Cover the motor on a robot's wrist so that boxes and hands don't catch it or its leads. It must let the motor's heat out.

Datum: wrist centre; x toward the tool, y along the bend axis, mm. The motor is 60 square on the x axis, from x = 42 back to −90, and its two plugs reach y = 42, at x = −35 to −17 and −86 to −74. The leads enter them from the front. The housing has a pad at y = 66 with M4 threads at x = 55 and 73, z = ±13. Two side plates, designed separately, are welded to the long edges at z = ±40 and follow your profile.

The 9 mm motor lead arrives along the bend axis through an M16 gland at x = z = 0. It already carries its gland and plugs, up to 23 across, and the motor is plugged in before the cover goes on. The gland's nut is tightened from inside. While the wrist swings, stay within 130 of the bend axis and between y = −45 and 75. 400 a year.

One strip of sheet can wrap three sides of the motor, so the hood is a laser-cut blank of 1.5 mm DC01, 80 mm wide, with three bends. DC01 bends and welds well at this thickness.

From the pad it runs back at y = 66, which leaves 24 mm over the front plug. Two 45° bends take it round the rear at x = −110, and the slope between them passes 3 mm from the rear plug's corner. A last bend brings a short lip under the motor, 6 mm clear of it.

The lead cannot be threaded through a 16 mm hole with its plugs on. So a 30 × 32 mm opening beside the gland's hole lets them pass, and a 10 mm slot leads the cable across. The same opening lets a finger reach the nut. Left open, it would let a hand reach the leads, so the side plates' designer is asked for a cover plate too: 48 × 38 mm of the same sheet, from x = 13 to 61, with 4.5 mm holes at x = 55, z = ±13. It ends 1.5 to 3 mm from the gland's hexagon, too little for a finger. The screws at x = 73 hold the hood until the nut is tight; the two at x = 55 then go in through plate and hood. These two are M4 × 10, which leaves 7 mm in the pad's threads, and their heads end at y = 73, within the limit of 75.

Twenty-seven slots of 20 × 3.5 mm let warm air out; they are too narrow for a finger. The screw holes are 5 mm for M4, which allows for distortion from welding.

The part in build123d (millimetres):

```python
"""Guard hood. Its origin is the middle of the front edge, on the outer face: x = 80, y = 67.5, z = 0 in the brief. Here x runs to the rear, y along the brief's -z, and z along its -y."""

import math
from typing import NamedTuple
from build123d import *

Z = Vector(0, 0, 1)


def chamfered(points):
    """The points with each (u, v, -size) replaced by the two ends of its chamfer."""
    out = []
    for before, p, after in zip(points[-1:] + points[:-1], points, points[1:] + points[:1]):
        cut = len(p) > 2 and p[2] < 0
        out += [tuple(c - p[2] * (n - c) / math.dist(p[:2], q[:2]) for c, n in zip(p[:2], q)) for q in (before, after)] if cut else [p]
    return out


def outline(points):
    """A closed outline through (u, v), (u, v, radius) where the corner is round, or (u, v, -size) where it is chamfered."""
    points = chamfered(points)
    if sum(p[0] * q[1] - q[0] * p[1] for p, q in zip(points, points[1:] + points[:1])) < 0:
        points = points[::-1]
    with BuildSketch(mode=Mode.PRIVATE) as sketch:
        Polygon(*[p[:2] for p in points], align=None)
        for u, v, radius in [p for p in points if len(p) > 2]:
            fillet(sketch.vertices().sort_by_distance((u, v, 0))[0], radius)
    return sketch.face()


def mirrored(points):
    """An outline from its half on one side of the first axis."""
    return points + [(p[0], -p[1], *p[2:]) for p in points[::-1]]


GUARD_PAD = Vector(64, 66, 0)
GUARD_SCREWS = [GUARD_PAD + Vector(x, 0, z) for x in (-9, 9) for z in (-13, 13)]


class Blank(NamedTuple):
    """A flat blank on z = 0. Its bends lie across x, each given by where it starts and its angle; the inner radius is one thickness."""
    t: float
    edge: Face
    holes: list = []  # x, y, diameter
    windows: list = []  # x, y, length, width, corner
    bends: list = []
    drilled: list = []  # x, y, diameter, thread pitch or 0

    def allowance(self, angle):
        return math.radians(abs(angle)) * self.t * 1.38

    def hinge(self, x, angle):
        return Axis((x, 0, 2 * self.t if angle > 0 else -self.t), (0, -math.copysign(1, angle), 0))

    def place(self, x):
        """Where the flat at x lies once it is bent."""
        place = Location()
        for start, angle in [b for b in self.bends if b[0] < x]:
            pivot = self.hinge(start, angle).position
            place = place * Pos(pivot) * Rot(0, -angle, 0) * Pos(-pivot) * Pos(-self.allowance(angle), 0, 0)
        return place

    def under(self, x, y):
        """A place on the underside, z pointing away from the sheet."""
        return self.place(x) * Pos(x, y, 0) * Rot(180, 0, 0)

    def over(self, x, y):
        return self.place(x) * Pos(x, y, self.t)


def flat_of(blank, drilled=True):
    with BuildSketch(mode=Mode.PRIVATE) as flat:
        add(blank.edge)
        for x, y, d, *_ in blank.holes + blank.drilled * drilled:
            with Locations((x, y)):
                Circle(d / 2, mode=Mode.SUBTRACT)
        for x, y, length, width, corner in blank.windows:
            with Locations((x, y)):
                if 2 * corner < min(length, width):
                    RectangleRounded(length, width, corner, mode=Mode.SUBTRACT)
                else:
                    SlotOverall(length, width, mode=Mode.SUBTRACT)
    return flat.face()


LEAD = 9
GUARD_T, GUARD_W, GUARD_FOOT, GLAND = 1.5, 80, 80, 16  # thickness, width, the front edge's distance from the wrist centre, and the gland's thread
GUARD_HOLE = 5  # for M4, with room for the weldment's tolerance
KEYHOLE = [(GUARD_FOOT - 29, 0, 30, 32, 6), (GUARD_FOOT - 10, 0, 16, LEAD + 1, 1)]  # the motor's lead passes with its plugs and gland on, and a finger reaches the nut; a separate plate then covers the opening
GUARD_HOOD = Blank(GUARD_T, outline(mirrored([(0, 21, 4), (30, 21, 6), (42, GUARD_W / 2), (316.5, GUARD_W / 2)])),
                   [(GUARD_FOOT - p.X, p.Z, GUARD_HOLE) for p in GUARD_SCREWS] + [(GUARD_FOOT, 0, GLAND + 0.2)],
                   [(x, y, 20, 3.5, 1.75) for x in (128, 164, 189) for y in range(-32, 33, 8)] + KEYHOLE, [(146, 45), (205.6, 45), (265.2, 90)])
blank = GUARD_HOOD

flat = flat_of(blank)
ends = [-2000, *(x for start, angle in blank.bends for x in (start, start + blank.allowance(angle))), 2000]
legs = [flat & Pos((a + b) / 2, 0) * Face.make_rect(b - a, 2000) for a, b in zip(ends[::2], ends[1::2])]
with BuildPart() as piece:
    for leg, x in zip(legs, ends[1::2]):
        place = blank.place(x)
        extrude(place * leg, blank.t, dir=Plane(place).z_dir)
    for start, angle in blank.bends:
        across = (flat & Edge.make_line((start, -1000), (start, 1000))).edges()[0]
        with Locations(blank.place(start)):
            add(Solid.revolve(Face.extrude(across, Z * blank.t), abs(angle), blank.hinge(start, angle)))

result = piece.part
```
